- Forearm of a robot that carries 20 kg. It holds the wrist in a fork and houses the two wrist motors.
- Datum: centre of the turning hub's face; x along the arm.
- Hub: 160 mm across, with a 100 mm spigot, sixteen M5 threads on a 144 mm circle and a 5 mm pin at radius 62.
- Wrist axis: across the arm at x 622. The wrist is 89 mm wide, and its flange sweeps a 103 mm radius.
- On one side of the axis a reducer with a 76 mm pilot, a 94 mm flange and eight M4 on 85 mm; on the other a 60 × 78 × 10 bearing.
- Motors: 60 mm square, 118 long, lying across. Their belts set them 275 and 187.5 mm from the wrist axis. Each hangs on a 6 mm plate, 66 × 96 mm, slotted for four M4 at 44 × 82 mm so that it slides to tension the belt.
- Cables come in through the hub. Belts and plugs need access.
- A user's valves sit on top, on four M6 at 122 × 86 mm.
- Bending at the hub up to 510 N m; every kilogram loads the shoulder.
- 200 a year.

Mass this far out costs drive torque, and the shape is a closed tube that opens into a fork. A cored sand casting in A356 makes that in one piece.

The tube narrows to 104 × 102 mm with 7 mm walls. There, 510 N m gives 510,000 × 51 / 2.4 million = 11 MPa, so stiffness and castability set the wall, not strength. Inside, the cables have room to wind as the arm turns.

The belts put the motors 87.5 mm apart, so both fit side by side, one seated from each face. Large openings on both sides take the motors. The belts run just outside these faces, under screwed covers, and a small window on top reaches the plugs.

The fork's gap is 92 mm, 1.5 clear of the wrist on each side. Its root lies 115 mm behind the axis, 12 beyond the flange's sweep. Reducer seat and bearing seat are bored in line, in one setting. The hub screws are countersunk in a 14 mm flange, since the tube rises right behind them.

CAD program (build123d, mm):

```python
"""Forearm. The hub's face lies at x = 183, so the wrist axis, along z, is at x = 805. The top looks toward -y."""

import math
from bisect import bisect
from functools import cache
from itertools import accumulate
from typing import NamedTuple
from build123d import *

CENTRE = [(0, 0)]
DRAFT = math.tan(math.radians(1.2))
STOCK = 3  # on the machined faces of castings
PITCH = {3: 0.5, 4: 0.7, 5: 0.8, 6: 1, 8: 1.25, 10: 1.5, 12: 1.75, 16: 2, 20: 2.5}
CLEARANCE = {3: 3.4, 4: 4.5, 5: 5.5, 6: 6.6, 8: 9, 10: 11, 12: 13.5, 16: 18}
COUNTERBORE = {3: 6.5, 4: 8, 5: 10, 6: 11, 8: 15, 10: 18, 12: 20, 16: 26}
COUNTERSINK = {5: 11.4, 16: 34}
DRILL_POINT = 0.5 / math.tan(math.radians(70))
MARK_D = 3


class Bore(NamedTuple):
    """A round cut along an axis from its mouth to its floor. how: mill, fit, drill, tap or chamfer; cored: the hole that is there already; lead: its chamfer."""

    axis: str
    mouth: float
    floor: float
    d: float
    spots: list = CENTRE
    how: str = "mill"
    cored: float = 0
    lead: float = 0
    pitch: float = 0


class Pocket(NamedTuple):
    """A flat-bottomed cut inside the outline round some circles (u, v, radius). lead: its chamfer."""

    axis: str
    mouth: float
    floor: float
    circles: list
    lead: float = 0


class Screws(NamedTuple):
    """Like screws along an axis: the heads bear at head, and the thread begins at face. sunk: the counterbore's depth; through: the thickness of a plate that is tapped through; washer: its d and thickness."""

    axis: str
    head: float
    face: float
    spots: list
    size: int
    length: int
    sunk: float = 0
    through: float = 0
    kind: str = "ISO4762"
    washer: tuple = (0, 0)

    @property
    def out(self):
        return math.copysign(1, self.head - self.face)

    @property
    def seat(self):
        return self.head - self.out * self.washer[1]

    @property
    def depth(self):
        pitch = PITCH[self.size]
        return self.through + 2 * pitch if self.through else math.ceil(self.length - abs(self.head - self.face) + 1.5 * pitch)


class Dowels(NamedTuple):
    """Pins ISO 2338 that clock a joint: they cross its face with half their length in either piece. pilot: for a diamond pin, the spot that centres the joint"""

    axis: str
    face: float
    spots: list
    d: int
    length: int
    pilot: tuple = ()


def at(axis, level, spot=(0, 0)):
    """The point at that level along an axis. A spot is (y, z) across X, (x, z) across Y and (x, y) across Z."""
    u, v = spot[:2]
    return Vector({"X": (level, u, v), "Y": (u, level, v), "Z": (u, v, level)}[axis])


def facing(axis, level, spot=(0, 0), way=1):
    """The place there whose z runs along the axis, or against it."""
    return Plane(at(axis, level, spot), x_dir=at(axis, 0, (1, 0)), z_dir=at(axis, way)).location


def polar(radius, angle, centre=(0, 0)):
    return (centre[0] + radius * math.cos(math.radians(angle)), centre[1] + radius * math.sin(math.radians(angle)))


def circle_of(count, d, start=0, centre=(0, 0)):
    return [polar(d / 2, start + 360 * k / count, centre) for k in range(count)]


def corners(width, height=None, centre=(0, 0)):
    return [(centre[0] + i * width / 2, centre[1] + j * (height or width) / 2) for i, j in ((-1, -1), (1, -1), (1, 1), (-1, 1))]


def grid(us, vs):
    return [(u, v) for u in us for v in vs]


def rounded_box(u0, u1, v0, v1, radius):
    return [(*spot, radius) for spot in corners(u1 - u0 - 2 * radius, v1 - v0 - 2 * radius, ((u0 + u1) / 2, (v0 + v1) / 2))]


def inset(circles, by):
    return [(u, v, r - by) for u, v, r in circles]


def belt(circles):
    """Each of these circles, listed anticlockwise, with the angles at which a belt round them meets and leaves it."""
    normals = [math.degrees(math.atan2(b[1] - a[1], b[0] - a[0]) - math.acos((a[2] - b[2]) / math.dist(a[:2], b[:2]))) for a, b in zip(circles, circles[1:] + circles[:1])]
    return [(circle, normals[k - 1], normals[k - 1] + (normals[k] - normals[k - 1]) % 360) for k, circle in enumerate(circles)]


def outline(circles, axis="Z", level=0):
    """The wire that such a belt makes."""
    if len(circles) == 1:
        return Wire.make_circle(circles[0][2], Plane(facing(axis, level, circles[0])))
    arcs = [[at(axis, level, polar(c[2], angle, c)) for angle in (start, (start + end) / 2, end)] for c, start, end in belt(circles)]
    return Wire([edge for arc, after in zip(arcs, arcs[1:] + arcs[:1]) for edge in (Edge.make_three_point_arc(*arc), Edge.make_line(arc[2], after[0]))])


def prism(circles, axis, start, end, mode=Mode.ADD):
    extrude(Face(outline(circles, axis, start)), end - start, dir=at(axis, 1), mode=mode)


def flowing(axis, sections, ruled=False, mode=Mode.ADD):
    """A loft through sections (level, circles)."""
    add(Solid.make_loft([outline(circles, axis, level) for level, circles in sections], ruled), mode=mode)


def drafted(circles, axis, parting, *ends, mode=Mode.ADD):
    """A prism that narrows by the draft from the parting to each end."""
    flowing(axis, [(level, inset(circles, abs(level - parting) * DRAFT)) for level in sorted((parting, *ends))], True, mode)


def spun(profile, axis="Z", spot=(0, 0)):
    wire = Wire.make_polygon([at(axis, level, (spot[0] + r, spot[1])) for r, level in profile])
    return Solid.revolve(Face(wire), 360, Axis(at(axis, 0, spot), at(axis, 1)))


def lathe(profile, axis="Z", spot=(0, 0), mode=Mode.ADD):
    """Revolves a profile of (radius, level)."""
    add(spun(profile, axis, spot), mode=mode)


def thread(axis, mouth, depth, d, spots=CENTRE, pitch=0):
    """A tapped hole, with its drilled run-out."""
    pitch, way = pitch or PITCH[d], math.copysign(1, depth)
    return [Bore(axis, mouth, mouth + depth + way * 2 * pitch, d - pitch, spots, "drill" if d < 25 else "mill"), Bore(axis, mouth, mouth + depth, d, spots, "tap", pitch=pitch)]


def tapped(*sets):
    return [bore for s in sets for bore in thread(s.axis, s.face, -s.out * s.depth, s.size, s.spots)]


def cleared(*sets):
    sunk = [Bore(s.axis, s.seat + s.out * s.sunk, s.seat, max(COUNTERBORE[s.size], s.washer[0] + 1), s.spots) for s in sets if s.sunk]
    return sunk + [Bore(s.axis, s.seat, s.face - s.out * 0.5, CLEARANCE[s.size], s.spots, "drill") for s in sets]


def reamed(pins, way, through=0, play=0):
    """The dowels' H7 holes in the piece on that side of the joint. through: its thickness, where they pass it. play: it takes up the scatter of a pair's pitch."""
    floor, pilot = pins.face + way * ((through or pins.length / 2) + 1), pins.d + play - 0.2
    return [Bore(pins.axis, pins.face, floor + way * 0.5, pilot, pins.spots, "drill"), Bore(pins.axis, pins.face, floor, pins.d + play, pins.spots, "fit", pilot)]


def zero_mark(axis, mouth, floor, spot):
    """One of two holes that stand in line across a joint at its zero: a gauge with two pins finds the motor's turn again"""
    return Bore(axis, mouth, floor, MARK_D, [spot], "drill")


def chamfered(axis, mouth, way, d, spots=CENTRE, lead=0.3):
    """The lead-in of a bore whose mouth looks that way."""
    return Bore(axis, mouth, mouth - way * 2, d, spots, "chamfer", lead=lead)


def countersunk(s, proud=0):
    """proud: how far a cast face may stand above the heads."""
    return [bore._replace(mouth=s.head + s.out * proud, lead=(COUNTERSINK[s.size] - bore.d) / 2 + proud) for bore in cleared(s)]


def cut(features, place=Location()):
    """Takes bores and pockets, drawn at that place, out of the part that is being built, one after the other."""
    for f in features:
        if isinstance(f, Pocket):
            tools = [Solid.extrude(Face(outline(f.circles, f.axis, f.floor)), at(f.axis, f.mouth - f.floor))]
            if f.lead:
                tools.append(Solid.make_loft([outline(inset(f.circles, -f.lead), f.axis, f.mouth), outline(f.circles, f.axis, f.mouth - math.copysign(f.lead, f.mouth - f.floor))], True))
        else:
            r, way = f.d / 2, math.copysign(1, f.mouth - f.floor)
            mouth = [(r, f.mouth - way * f.lead), (r + f.lead, f.mouth)] if f.lead else [(r, f.mouth)]
            tools = [spun([(0, f.floor - way * f.d * DRILL_POINT * (f.how == "drill")), (r, f.floor), *mouth, (0, f.mouth)], f.axis, spot) for spot in f.spots]
        add([tool.moved(place) for tool in tools], mode=Mode.SUBTRACT)


def section(x, y0, y1, z0, z1, n, mid, slope):
    """The outline across X at x: y0 to y1 wide at height mid, z0 to z1 high. n: 2 an ellipse, 6 nearly square. Both halves lean in from mid by slope, the draft."""
    y, half, edges = (y0 + y1) / 2, (y1 - y0) / 2, []
    for high in (z1 - mid, z0 - mid):
        lean = min(slope * abs(high), 0.6 * half)
        turns = [k * math.pi / 400 for k in range(401)]
        rise = [abs(math.sin(t)) ** (2 / n) if 0 < k < 400 else 0 for k, t in enumerate(turns)]
        fine = [Vector(x, y + (half - lean * r) * math.copysign(abs(math.cos(t)) ** (2 / n), math.cos(t)), mid + high * r) for t, r in zip(turns, rise)]
        run = [0, *accumulate((b - a).length for a, b in zip(fine, fine[1:]))]
        spots = [(bisect(run, s := run[-1] * k / 12) - 1, s) for k in range(1, 12)]
        points = [fine[0], *(fine[i] + (fine[i + 1] - fine[i]) * ((s - run[i]) / (run[i + 1] - run[i])) for i, s in spots), fine[-1]]
        ways = [Vector(0, -lean, way * high).normalized() * (run[-1] / 12) for way in (1, -1)]
        edges.append(Edge.make_spline(points, ways, parameters=list(range(13)), scale=False))
    return Wire(edges)


def barrel(row, depth, lean=0.17):
    """Rows that close an end as a barrel about Z, whose lower side leans in and which narrows at its tip for draft."""
    x, y0, y1, z0, z1, n, mid = row
    shares = [(f, 1 - (1 - f) ** 4 * 1.3) for f in (0.12, 0.2, 0.3, 0.4, 0.5, 0.6, 0.7, 0.8, 0.87, 0.93, 0.97, 0.99, 1)]
    return [(x + depth * (1 - math.sqrt(1 - f * f)), y0 * f, y1 * f, mid + (z0 - mid - lean * depth * math.sqrt(1 - f * f)) * g, mid + (z1 - mid) * g, n, mid) for f, g in shares]


def even(rows):
    """Rows at even steps, on curves that pass through the given ones and never overshoot them."""
    steps = [math.hypot(b[0] - a[0], max(abs(v - u) for u, v in zip(a[1:5], b[1:5]))) for a, b in zip(rows, rows[1:])]
    rates = [[(v - u) / h for u, v in zip(a, b)] for a, b, h in zip(rows, rows[1:], steps)]
    slopes = [rates[0], *([2 * p * q / (p + q) if p * q > 0 else 0 for p, q in zip(a, b)] for a, b in zip(rates, rates[1:])), rates[-1]]
    out, count = [], min(max(round(sum(steps) / 20), 12), 40)
    for i in range(count):
        s, k = i * sum(steps) / (count - 1), 0
        while k < len(steps) - 1 and s > steps[k]:
            s, k = s - steps[k], k + 1
        t, h = s / steps[k], steps[k]
        out.append([(1 + 2 * t) * (1 - t) ** 2 * a + t * (1 - t) ** 2 * h * p + t * t * (3 - 2 * t) * b + t * t * (t - 1) * h * q for a, b, p, q in zip(rows[k], rows[k + 1], slopes[k], slopes[k + 1])])
    return out


def body(rows, mid=0, wall=0, round_end=0):
    """A smooth solid along X through rows (x, y0, y1, z0, z1, n), parted at z = mid. With wall: the room inside it. round_end: the radius of a barrel that closes the last row."""
    slope = lambda k, i: (rows[min(k + 1, len(rows) - 1)][i] - rows[max(k - 1, 0)][i]) / (rows[min(k + 1, len(rows) - 1)][0] - rows[max(k - 1, 0)][0])
    laid = [(r[0], *(r[i] + wall * math.hypot(1, slope(k, i)) * (1 if i % 2 else -1) for i in range(1, 5)), r[5], mid) for k, r in enumerate(rows)]
    if round_end:
        laid = laid[:-1] + barrel((laid[-1][0] - wall, *laid[-1][1:]), wall - round_end)[::-1]
    laid = even(laid)
    near = [(laid[max(k - 1, 0)], laid[min(k + 1, len(laid) - 1)]) for k in range(len(laid))]
    steep = [min(math.hypot(1, max(abs(b[1] - a[1]), abs(b[2] - a[2])) / (b[0] - a[0])), 4) for a, b in near]
    return Solid.make_loft([section(*r, math.tan(math.radians(1.5)) * s) for r, s in zip(laid, steep)])


FOREARM = 805


def panel(size, radius, centre=(0, 0)):
    return rounded_box(centre[0] - size[0] / 2, centre[0] + size[0] / 2, centre[1] - size[1] / 2, centre[1] + size[1] / 2, radius)


HUB_X, FOREARM_FLANGE_X, FOREARM_FLANGE_D, FOREARM_PILOT = 183, 197, 160, 100
FOREARM_SCREWS = Screws("X", FOREARM_FLANGE_X, HUB_X, circle_of(16, 144, 11.25), 5, 25, through=12, kind="ISO10642")
FOREARM_DOWEL = Dowels("X", HUB_X, [(62, 0)], 5, 12, pilot=(0, 0))
TUBE_ROWS = [(FOREARM_FLANGE_X - 4, -64, 64, -64, 64, 2), (215, -61, 61, -61, 61, 2), (270, -55, 55, -55, 55, 2), (370, -52, 52, -51, 51, 2), (430, -53, 53, -52, 52, 2.3), (474, -56, 56, -54, 54, 2.8)]
FORK = [(476, -30, 34), (FOREARM, 0, 63.5), (476, 30, 34)]
FORK_GAP, FORK_SIDE, FORK_ROOT, MOTOR_SEAT = 46, 62, 690, 52
J5_MOTOR_X, J6_MOTOR_X = 530, 617.5  # belts 650-5M and 475-5M
J5_SPOT = (FOREARM, 0)
J5_PILOT = 76
J5_FLANGE = 94
J5_SEAT = 55
FORK_BEARING, BEARING_GRIP = (60, 78, 10), 0.02  # 6812; the seats of outer rings are N7
J5_CASE_SCREWS = Screws("Z", FORK_SIDE, J5_SEAT, circle_of(8, 85, 22.5, J5_SPOT), 4, 14, through=J5_SEAT - FORK_GAP)
SIDE_COVER_SPOTS = [*grid((476, 543, 610, 677, 744), (-56.5, 56.5)), *(polar(56.5, a, J5_SPOT) for a in (-78, -26, 26, 78))]
SIDE_COVER_SCREWS = [Screws("Z", way * (FORK_SIDE + 5), way * FORK_SIDE, SIDE_COVER_SPOTS, 4, 12, sunk=18) for way in (1, -1)]
MOTOR_PLATE_T = 6
PLATE_SCREWS = [Screws("Z", way * (MOTOR_SEAT + MOTOR_PLATE_T), way * MOTOR_SEAT, corners(44, 82, (x, 0)), 4, 12, through=10) for way, x in ((1, J5_MOTOR_X), (-1, J6_MOTOR_X))]
TOP_SEAT, TOP_WALL, TOP_COVER_X = -62, 7, 545
USER_PADS = corners(122, 86, (553, 0))  # tapped seats for a user's valves; they are sunk, as bosses wouldn't leave the mould
TOP_COVER, TOP_WINDOW = panel((92, 60), 5, (TOP_COVER_X, 0)), panel((68, 40), 5.5, (TOP_COVER_X, 0))
TOP_COVER_SCREWS = Screws("Y", TOP_SEAT - 3, TOP_SEAT, corners(80, 48, (TOP_COVER_X, 0)), 4, 10, through=TOP_WALL, kind="ISO7380")
SCOOP = [(-90, -40), (-66, -34), (-44, 0)]  # y, and how far the gap's root is drawn back there
FOREARM_CUTS = [
    *(Pocket("Z", way * (FORK_SIDE + STOCK + 1), way * FORK_SIDE, inset(FORK, -6)) for way in (1, -1)),
    *(Pocket("Z", way * FORK_SIDE, way * MOTOR_SEAT, rounded_box(484, 664, -50, 50, 9)) for way in (1, -1)),
    Bore("Z", FORK_SIDE, J5_SEAT, J5_FLANGE + 1, [J5_SPOT], cored=66),
    Bore("Z", -FORK_SIDE, -FORK_SIDE + 13, FORK_BEARING[1] - BEARING_GRIP, [J5_SPOT], "fit", 68, 0.5),
    Bore("Z", -FORK_SIDE + 13, -FORK_GAP + 1, J5_PILOT + 0.4, [J5_SPOT], cored=68),
    Bore("Z", FORK_GAP - 1, J5_SEAT + 0.3, J5_PILOT, [J5_SPOT], "fit", 68),  # bored through the bearing's seat, in line with it
    chamfered("Z", J5_SEAT, 1, J5_PILOT, [J5_SPOT], 0.5),
    *tapped(J5_CASE_SCREWS, *SIDE_COVER_SCREWS, *PLATE_SCREWS),
    Bore("X", HUB_X - STOCK - 4, HUB_X, FOREARM_FLANGE_D + 10, cored=88),
    Bore("X", HUB_X, HUB_X + 12, FOREARM_PILOT, how="fit", cored=90, lead=0.8),
    *reamed(FOREARM_DOWEL, 1),
    Pocket("Y", TOP_SEAT - 3, TOP_SEAT, inset(TOP_COVER, -0.5)),
    Pocket("Y", TOP_SEAT, TOP_SEAT + TOP_WALL + 2, TOP_WINDOW),
    Bore("Y", TOP_SEAT - 3, TOP_SEAT, 18, USER_PADS),
    *tapped(TOP_COVER_SCREWS),
    *thread("Y", TOP_SEAT, 6, 6, USER_PADS),
    zero_mark("Y", -64, -60.5, (FOREARM, FORK_GAP + 7)),
]
FOREARM_DRILLED = countersunk(FOREARM_SCREWS, 0.6)


@cache
def forearm_pattern():
    with BuildPart() as pattern:
        drafted(FORK, "Z", 0, -FORK_SIDE - STOCK, FORK_SIDE + STOCK)
        add(body(TUBE_ROWS))
        r = FOREARM_FLANGE_D / 2
        lathe([(0, HUB_X - STOCK - 3), (r, HUB_X - STOCK), (r, FOREARM_FLANGE_X - 2), (r - 2, FOREARM_FLANGE_X), (0, FOREARM_FLANGE_X + 3)], "X")
    return pattern.part


@cache
def forearm_cores():
    def scoop(wall):
        return [(y, [(FORK_ROOT + 34 + back, way * (FORK_GAP - 34.5), 34 + wall) for way in (1, -1)]) for y, back in SCOOP]

    with BuildPart() as room:
        add(body(TUBE_ROWS[1:], wall=7))
        lathe([(0, HUB_X - 40), (FOREARM_PILOT / 2 - 3, HUB_X - 38), (FOREARM_PILOT / 2 - 3, 225), (0, 225)], "X")
        prism(rounded_box(-55, 55, -42, 42, 8), "X", 464, FORK_ROOT - 10)
        flowing("Y", [(y + 5, circles) for y, circles in scoop(9)], True, Mode.SUBTRACT)
        drafted(rounded_box(488, 660, -34, 34, 6), "Z", 0, -FORK_SIDE - 28, FORK_SIDE + 28)
    with BuildPart() as gap:
        prism([(FORK_ROOT + 34, -FORK_GAP + 34, 34), (FOREARM + 80, -FORK_GAP + 10, 10), (FOREARM + 80, FORK_GAP - 10, 10), (FORK_ROOT + 34, FORK_GAP - 34, 34)], "Y", -90, 90)
        flowing("Y", scoop(0), True)
        drafted([(*J5_SPOT, 36)], "Z", 0, -FORK_SIDE - 28, FORK_SIDE + 28)
    return [room.part, gap.part]


pattern = forearm_pattern()
cores = forearm_cores()
features = FOREARM_CUTS + FOREARM_DRILLED

with BuildPart() as piece:
    add(pattern)
    for core in cores:
        add(core, mode=Mode.SUBTRACT)
    cut(features)

result = piece.part
```
